Five equal screws centre the arc and its mirror in a microscope's lamphouse, each turned by a plastic knob. Springs of about 13 N load them. Depths are from the wall's outer face.

- Two places pull: the screw passes a slot 4.5 mm wide and 8.5 mm long, or a 5.5 mm hole, in a 3 mm wall and draws on an M4 thread that begins 10 mm down.
- Three places push: the screw runs in an M4 thread in the wall, 7 or 10 mm thick, and its tip bears on the moving part 17 mm down in one place, 12 mm in two.
- Spring round the screw in the pulling places: 6.1 mm inside.
- Knob: bore 5.94 mm, 7 mm deep.
- Very hot inside; must not seize.
- 2,000 a year.

One screw has to do both jobs, so it gets a thread long enough to push and a collar to pull against.

The pulling places set the length. The collar sits on the wall and the tip reaches 18 mm down, 8 mm into the moving part's thread. In the pushing places the same length reaches the 17 mm contact with the collar still 1 mm off the wall, and the 12 mm contacts with 6 mm to spare.

The collar is 7 mm across, so it cannot enter the 5.5 mm hole or the 4.5 mm wide slot, and 8 mm long, which holds the plastic knob away from the hot wall. Under it a 3 mm relief lets the collar seat flat. At 13 N that neck carries about 2 MPa. The last 6.9 mm is pressed into the knob. Warm plastic slackens its grip on a smooth shaft, so this end has a rolled straight knurl, 6.2 mm over the crests, which bites 0.13 mm into the wall of the bore. Crests of 6 mm would bite only 0.03 mm, and a moulded bore's tolerance can use that up. The grooves take the plastic that the crests push aside, and a 1 mm undercut keeps the knurling wheel clear of the collar.

I turn it from 42CrMo4 and nickel-plate it, against rust and seizing in hot aluminium. One turn moves the screw 0.7 mm.

The model, in build123d:

```python
"""Adjusting screw. z = 0 is its tip and z rises to the knob; the collar's seat, at z = 18, lies on the wall's outer face in the pulling places."""

from build123d import *

ARC = "arc"


def outline(*points):
    """A face through (u, v); (u, v, r) rounds the corner, (u, v, ARC) lies on an arc."""
    spots, edges = [Vector(p[:2]) for p in points], []
    for k, p in enumerate(points):
        after = (k + 1) % len(points)
        if ARC in p:
            edges.append(Edge.make_three_point_arc(spots[k - 1], spots[k], spots[after]))
        elif ARC not in points[after]:
            edges.append(Edge.make_line(spots[k], spots[after]))
    face = Face(Wire(edges))
    for p, spot in zip(points, spots):
        if p[2:] and p[2] not in (0, ARC):
            face = face.fillet_2d(p[2], [face.vertices().sort_by_distance(spot)[0]])
    return face


def profile(start, *steps, bore=()):
    """The (r, z) outline of steps (d, to z) or cones (d, d, to z) from z = start; outer corners and mouths are chamfered."""
    def side(rows):
        points, z = [], start
        for *d, end in rows:
            points += [p for p in ((d[0] / 2, z), (d[-1] / 2, end)) if p not in points]
            z = end
        return points
    ring = [Vector(p) for p in side(steps) + side(bore or [(0, steps[-1][-1])])[::-1]]
    points, hidden = [], [Vector(p) for p in side(bore)[1:-1]]
    for a, b, c in zip(ring[-1:] + ring, ring, ring[1:] + ring):
        u, v = b - a, c - b
        edge = min(0.3, u.length / 3, v.length / 3)
        square = b.X and b not in hidden and u.normalized().cross(v.normalized()).Z > 0.999
        points += [b - u.normalized() * edge, b + v.normalized() * edge] if square else [b]
    return [(p.X, p.Y) for p in points]


def turned(start, *steps, bore=()):
    revolve(Plane.XZ * outline(*profile(start, *steps, bore=bore)), Axis.Z)


def make_adjusting_screw():
    """The knob's end has a straight knurl, and an undercut where the knurling wheel runs out beside the collar."""
    with BuildPart() as p:
        turned(0, (4, 16.5), (3, 18), (7, 26), (5.4, 27), (6.2, 32.9))
        groove = Pos(2.75, 0, 26.5) * Rot(Z=-45) * Solid.make_box(0.55, 0.55, 7)  # a box on edge cuts a 90 degree vee
        add([Rot(Z=15 * k) * groove for k in range(24)], mode=Mode.SUBTRACT)
    return p.part


result = make_adjusting_screw()
```
